Design the forearm member of a powered right-elbow brace, ten a year, for dry rooms and sweat. Datum: the elbow's axis; depths run outward from the upper member's face.

- Hinge: bush 8 × 12 × 10 mm; 30 mm thrust washers at depths 1 and 12.
- The upper member's round end, 70 mm across, reaches from its face 14 mm inward, and 21 in the middle.
- Two stop-screw heads, 7 mm wide and 4 high, stand on that face at 24 mm radius, 150° and 330° from the hand direction toward the front. They end travel at 0 and 120°. For a shorter travel they are moved in 15° steps, the first to 60° at most and the second to 45° at least, with the cover off and this member in place.
- A cover, 63 mm inside, takes M3 screws 24 mm up and down.
- Rod pin: 5 mm, 84 mm down, 19 forward, in an 8 mm bush with a 1 mm flange, from depth 15.5 to 2. Its locking balls open just below. Rod force 265 N; bending 10 N m.
- Wrist shell: M4 screws 8 mm below and 20 above a point 177 down, 24 inward; leaning 8°.
- Strap: 50 × 2 mm, 76 mm down, 27 inward, leaning 14°.
- Sensor leads, a 3 mm bundle, follow the rear edge.

The interfaces lie at many depths and angles, and only ten are needed a year, so I print the whole member in PA12 powder and ream the two bush seats.

A disc 62 mm across and 11 thick fills the hinge's depth. Two arc grooves, 8 mm wide and 4 deep, take the stop heads and leave 7 mm of disc behind them. At one end of each groove an 8 mm hole goes on through the disc, so that the stop screw can be reached and moved with the cover off. Below the hinge the member steps inward to a bar of 32 × 14 mm. The weakest section is the neck under the disc, 11 × 32 mm with rounded edges: in the plane of flexion, 10 N m on about 1,680 mm³ is 6 MPa.

The rod's lug grows from 28 × 24 mm at the bar's face to 14 mm round at its end. A 9 mm window in its front gives the pin's balls room to lock.

On the inner side, one leaning saddle carries the shell on M4 inserts, and another has a 52 × 3.5 mm slot under a bridge for the strap. Grooved posts on the rear edge hold the leads.

The model, in build123d:

```python
"""Forearm bar. The origin is on the elbow's axis, in the upper member's face; x points inward to the arm,
y backward and z toward the shoulder, so that a depth in the brief is -x here."""

import math
from build123d import *

ELBOW_RANGE = 120
BAR_W, BAR_T, BAR_EDGE = 32, 14, 4
FOREARM_BAR_L = 200
LEAF_D, LEAF_T = 62, 11  # the forearm bar's disc, under the housing
JOGGLE = (40, 52, 54, 72)  # below the elbow: where the inner face and the outer face step in
BAR_TAPER_FROM = 150
HOUSING_SCREW_R = 24
THRUST_T = 1
LEAD_IN = 0.4
HINGE_BUSH_SEAT = 11.9
STOP_R = 24
STOP_SLOT_W = 8
STOP_SLOT_DEEP = 4
TIE_POST_AT, TIE_POST_D, TIE_POST_L, TIE_POST_FOOT, TIE_TUNNEL, TIE_PINCH = (7, 21.5), 7, 10, 5, 4, 0.3  # the leads are tied into these posts on the bars' rear edges
UPPER_TIES, FOREARM_TIES = (150, 52), (-80, -132)
SADDLE_X = 24
SADDLE_W = 20
SADDLE_LEAN = 8
STRAP_X = 27
STRAP_LEAN = 14
UPPER_STRAP_AT = 78
LOWER_STRAP_AT = -76
WRIST_CUFF_AT = -177
WRIST_SHELL_Z = (-30, 34)
WRIST_SCREWS = (-8, 20)
STRAP_SLOT = (52, 3.5)
BRIDGE_T = 3.5
STRAP_SADDLE_L = 62
SADDLE_ROOT, BRIDGE_ROOT = 0.8, 7  # below the bar's inner face: the forearm's bridge stands with one leg on the joggle
ROD_D = 5
LUG_AT = (84, 19)  # the forearm pin, below and ahead of the elbow's axis: set forward, it gives the rod a lever on the straight arm
LUG_D, LUG_ROOT, LUG_WINDOW, LUG_WINDOW_DEEP = 14, [(12, -11, 24, 14), (0, -14, 28, 24)], 9, 6  # the root's rows are x, y, length, width
CRANK_PIN_COLLAR = 5
BUSH_L = 6
BUSH_FLANGE_T = 1
EYE_PLAY = 0.5
LUG_BUSH_D = 8
RELEASE_PIN = dict(grip=20, tip=6, ball=1.6, over=5.6, shoulder=(8, 2), tab=(10, 3), eye=(7.3, 2.4))
HUB_T = 6
BRACKET_OUT = 10
ELBOW_SERVO = dict(length=46, width=24, ears=66, ear_t=3, pitch=(57, 12), hole=3.4, up=8, down=35, axis=18, collar=(16, 1.5), lead=19)
BUNDLE_D = 3
CAP_HEAD = {3: 5.5, 4: 7, 5: 8.5}  # ISO 4762
INSERT_L = {3: 6, 4: 8, 5: 8}  # brass heat-set inserts, in holes 1 larger than their thread
UP = (Align.CENTER, Align.CENTER, Align.MIN)


def polar(r, angle):
    return Vector(r * math.cos(math.radians(angle)), r * math.sin(math.radians(angle)))


def facing(origin, z_dir, x_dir=None):
    return (Plane(origin, x_dir, z_dir) if x_dir else Plane(origin, z_dir=z_dir)).location


def lateral(x, y, z):
    """On the brace, with z pointing away from the arm and x toward the hand."""
    return facing((x, y, z), (-1, 0, 0), (0, 0, -1))


def station(z, x=SADDLE_X, lean=SADDLE_LEAN):
    return Pos(x, 0, z) * Rot(0, -lean, 0)


HUB_SEAT = ELBOW_SERVO["up"] + ELBOW_SERVO["collar"][1] + 0.5
EYE_AT = EYE_PLAY / 2 + BUSH_L - BUSH_FLANGE_T - ROD_D / 2  # from the face under a bush to the middle of the rod's eye
CRANK_EYE_X = BRACKET_OUT + HUB_SEAT + HUB_T - CRANK_PIN_COLLAR - EYE_AT
LUG_FACE = CRANK_EYE_X - EYE_AT  # both eyes run in one plane
LUG_H, LUG_BUSH_L = LUG_FACE - BUSH_FLANGE_T, RELEASE_PIN["grip"] - BUSH_L - EYE_PLAY
LUG_WINDOW_AT = LUG_FACE - LUG_BUSH_L - LUG_WINDOW / 2 + 0.5
WIRE_TIES = [(z, BUNDLE_D) for z in (UPPER_TIES[1], *FOREARM_TIES)]
LEAF_OUT = THRUST_T + LEAF_T
STOP_ANGLES = [90 + ELBOW_RANGE / 2, 270 + ELBOW_RANGE / 2]  # the extension stop and the flexion stop, set for the whole range
WRIST_CUFF = station(WRIST_CUFF_AT)
STRAPS = [station(z, STRAP_X, STRAP_LEAN) for z in (UPPER_STRAP_AT, LOWER_STRAP_AT)]


def seats(places, diameter, depth):
    """Holes with a lead-in, from each place against its z axis."""
    r = diameter / 2
    with Locations(*places):
        add(turned([(0, 0), (r + LEAD_IN, 0), (r, -LEAD_IN), (r, -depth), (0, -depth)]), mode=Mode.SUBTRACT)


def insert_holes(places, thread):
    seats(places, thread + 1, INSERT_L[thread] + 1.5)


def saddle(frame, z0, z1, slotted=False):
    """A wedge on the bar's inner face that carries a shell, or a bridge for a strap."""
    with BuildPart() as block:
        with BuildSketch(Plane.YZ):
            with Locations((0, (z0 + z1) / 2)):
                RectangleRounded(SADDLE_W, z1 - z0, 4)
        extrude(amount=-STRAP_X)
        if slotted:
            with BuildSketch():
                with Locations((-STRAP_SLOT[1] / 2, 0)):
                    Rectangle(2 * BRIDGE_T + STRAP_SLOT[1], 2 * SADDLE_W)  # for 50 mm hook-and-loop webbing
                with Locations((-BRIDGE_T / 2, 0)):
                    SlotOverall(SADDLE_W - 1, BRIDGE_T, rotation=90, mode=Mode.SUBTRACT)
            extrude(amount=STRAP_SLOT[0] / 2, both=True, mode=Mode.SUBTRACT)
        split(bisect_by=Plane(frame.inverse() * Plane.YZ.offset(BAR_T - (BRIDGE_ROOT if slotted else SADDLE_ROOT)).location))
    return frame * block.part


def strap_saddle(frame):
    return saddle(frame, -STRAP_SADDLE_L / 2, STRAP_SADDLE_L / 2, slotted=True)


def tied_at(cable_d):
    """The y of a lead in its post's groove: it stands a little proud of the post, so that the tie bites into it."""
    return TIE_POST_AT[1] + (TIE_POST_D - cable_d) / 2 + TIE_PINCH


def tie_post(z, cable_d):
    """A grooved bridge on a bar's rear edge. A cable tie runs under it and over the lead."""
    x, y = TIE_POST_AT
    with BuildPart() as post:
        with BuildSketch(Plane.XY.offset(z)):
            with Locations((x, y)):
                Circle(TIE_POST_D / 2)
            with Locations((x, tied_at(cable_d))):
                Circle(cable_d / 2, mode=Mode.SUBTRACT)
                Rectangle(TIE_POST_D, TIE_POST_D, align=(Align.CENTER, Align.MIN), mode=Mode.SUBTRACT)
        extrude(amount=TIE_POST_L / 2, both=True)
        with Locations(*[(x, y, z + side * (TIE_POST_L + TIE_TUNNEL) / 4) for side in (-1, 1)]):
            Box(TIE_POST_FOOT, y - BAR_W / 2 + 1, (TIE_POST_L - TIE_TUNNEL) / 2, align=(Align.CENTER, Align.MAX, Align.CENTER))
    return post.part


def shell_screws(frame, heights):
    return [frame * facing((0, 0, z), (1, 0, 0)) for z in heights]


def stop_grooves(arcs, width, depth):
    """Round the elbow's axis, each from one angle to another."""
    with BuildPart() as grooves:
        with BuildSketch():
            for start, end in arcs:
                SlotArc(CenterArc((0, 0), STOP_R, start, end - start), width)
        extrude(amount=depth)
    return grooves.part


def turned(outline):
    """A round piece from its half section: (radius, z) round the outline."""
    with BuildPart() as piece:
        with BuildSketch(Plane.XZ):
            Polygon(*outline, align=None)
        revolve(axis=Axis.Z)
    return piece.part


lean = (FOREARM_BAR_L - BAR_TAPER_FROM) * math.tan(math.radians(SADDLE_LEAN))
play = math.degrees((STOP_SLOT_W - CAP_HEAD[4]) / 2 / STOP_R)
with BuildPart() as bar:
    with BuildSketch(Plane.XZ) as side:
        Polygon((-LEAF_OUT, -20), (-LEAF_OUT, -JOGGLE[2]), (0, -JOGGLE[3]), (0, -BAR_TAPER_FROM), (lean, -FOREARM_BAR_L), (BAR_T + 3, -FOREARM_BAR_L),
                (BAR_T, -BAR_TAPER_FROM), (BAR_T, -JOGGLE[1]), (-THRUST_T, -JOGGLE[0]), (-THRUST_T, -20), align=None)
        fillet(side.vertices().filter_by_position(Axis.Y, -BAR_TAPER_FROM, -JOGGLE[0]), 10)
    extrude(amount=BAR_W / 2, both=True)
    fillet((bar.edges().group_by(Axis.Y)[0] + bar.edges().group_by(Axis.Y)[-1]).filter_by_position(Axis.Z, 1 - FOREARM_BAR_L, -21), BAR_EDGE)
    with Locations(lateral(-THRUST_T, 0, 0)):
        Cylinder(LEAF_D / 2, LEAF_T, align=UP)
    seats([lateral(-LEAF_OUT, 0, 0)], HINGE_BUSH_SEAT, LEAF_T)
    with Locations(lateral(-THRUST_T, 0, 0)):  # the stop screws' heads end the travel in these grooves
        add(stop_grooves([(angle - ELBOW_RANGE + play, angle - play) for angle in STOP_ANGLES], STOP_SLOT_W, STOP_SLOT_DEEP), mode=Mode.SUBTRACT)
    with Locations(*[lateral(-LEAF_OUT, 0, 0) * Pos(polar(STOP_R, angle)) for angle in (STOP_ANGLES[0] - play, STOP_ANGLES[1] - ELBOW_RANGE + play)]):
        Hole(STOP_SLOT_W / 2, LEAF_T)  # with the housing off and the elbow at the wanted end of travel, a stop screw goes in through here
    down, ahead = LUG_AT
    for x, y, length, width in (*LUG_ROOT, (-LUG_H, -ahead, LUG_D + 0.2, LUG_D)):  # the lug for the rod, on the bar's front edge
        with BuildSketch(Plane(lateral(x, y, -down))):
            SlotOverall(length, width)
    loft()
    with Locations(facing((-LUG_WINDOW_AT, LUG_WINDOW_DEEP - ahead, -down), (0, -1, 0))):
        Cylinder(LUG_WINDOW / 2, BAR_W, align=UP, mode=Mode.SUBTRACT)  # the release pin's balls lock in this window
    seats([lateral(-LUG_H, -ahead, -down)], LUG_BUSH_D, LUG_H - LUG_WINDOW_AT)
    add(saddle(WRIST_CUFF, -18, WRIST_SHELL_Z[1] - 4))
    add(strap_saddle(STRAPS[1]))
    add([tie_post(*tie) for tie in WIRE_TIES[1:]])
    insert_holes(shell_screws(WRIST_CUFF, WRIST_SCREWS), 4)
    insert_holes([lateral(-LEAF_OUT, 0, z) for z in (-HOUSING_SCREW_R, HOUSING_SCREW_R)], 3)

result = bar.part
```
